An O-ring sits between two vacuum flanges, on a carrier ring. The part wanted here surrounds the O-ring, keeps it on its carrier and backs up the stop if a flange tips.

Measured from the common axis and mid-plane:

- Cord: 5.33 mm FKM, 119.66 mm outside when fitted, centred on the mid-plane.
- Carrier: rim at 110.1 mm diameter, with a hollow of 1.7 mm² in section.
- Flange faces: 3.9 mm apart when clamped, resting on the carrier first.
- Flange rim: 130 mm diameter, not to be passed.
- The squeezed cord needs 22.0 mm² of section. It grows when hot and pushes this part outward, by about 0.35 mm in radius when cold.
- Fitted and removed by hand with under 20 N, many times, without cutting the cord.
- Room air, up to 150 °C.
- Yearly need: 5,000, at low cost, with other diameters to follow.

The part has to open over the cord by hand and give way when the rubber swells, so it is a split spring ring. Grooved 6063-T6 bar is extruded, coiled with its groove inward and sawn through with a 1.9 mm cut, which opens to 4 mm on the cord. The same bar can be coiled to other diameters.

Its lands sit at 118.56 mm diameter and overlap the cord by 0.55 mm. Coiled 2° tighter to grip, it opens by π × 1.76 = 5.5 mm to pass the cord, at about 4 N and 73 MPa, under half of yield.

Between carrier and lands there is 4.23 × 3.9 = 16.5 mm², plus the carrier's 1.7. The groove must add 3.8 mm². A 60° V, 2.1 mm deep with a 0.6 mm root radius, adds 3.9.

The thickness is 3.75 mm, so the flanges should reach the carrier first, though coiling thickens the inner edge by about 0.08 mm. The outside is 128 mm, which leaves 1 mm in radius for spreading. Edges at the cord have 0.2 mm radii.

The part in OpenSCAD (millimetres):

```openscad
// Outer ring, as it sits on the cord.

$fn = 240;

EDGE_R = 0.4;
SMALL_R = 0.2;  // wherever the cord comes near
O_RING_D = 109;  // inside, as fitted: stretched by 1.6%
CORD = 5.33;
GROOVE_W = 3.1;
OVERLAP = 0.55;  // of the grooves' edges over the cord
WIDTH = 8;  // reach of the saw's cut to each side of the mid-plane, well past the bar
OUTER_D = 128;
OUTER_T = 3.75;  // thinner than the carrier's 3.9, so that the carrier is the stop
VEE_ANGLE = 60;
VEE_ROOT_FILLET = 0.6;
OUTER_GAP = 4;
MOUTH_R = O_RING_D / 2 + CORD - OVERLAP;
VEE_ROOT_R = MOUTH_R + GROOVE_W / 2 / tan(VEE_ANGLE / 2);
eps = 0.01;

// Flat bar, rounded at its outer edges.
module bar() {
    hull() {
        translate([MOUTH_R, -OUTER_T / 2])
            square([1, OUTER_T]);
        for (side = [-1, 1])
            translate([OUTER_D / 2 - EDGE_R, side * (OUTER_T / 2 - EDGE_R)])
                circle(EDGE_R);
    }
}

// Flat bar with a V groove, whose root gives the squeezed cord room.
module outer_section() {
    offset(r = SMALL_R) offset(delta = -SMALL_R)  // inner edges
        offset(r = -VEE_ROOT_FILLET) offset(delta = VEE_ROOT_FILLET)  // groove root
            difference() {
                bar();
                polygon([
                    [MOUTH_R - eps, -GROOVE_W / 2],
                    [MOUTH_R, -GROOVE_W / 2],
                    [VEE_ROOT_R, 0],
                    [MOUTH_R, GROOVE_W / 2],
                    [MOUTH_R - eps, GROOVE_W / 2]
                ]);
            }
}

difference() {
    rotate_extrude()
        outer_section($fn = 32);
    translate([0, -OUTER_GAP / 2, -WIDTH])
        cube([OUTER_D, OUTER_GAP, 2 * WIDTH]);
}
```
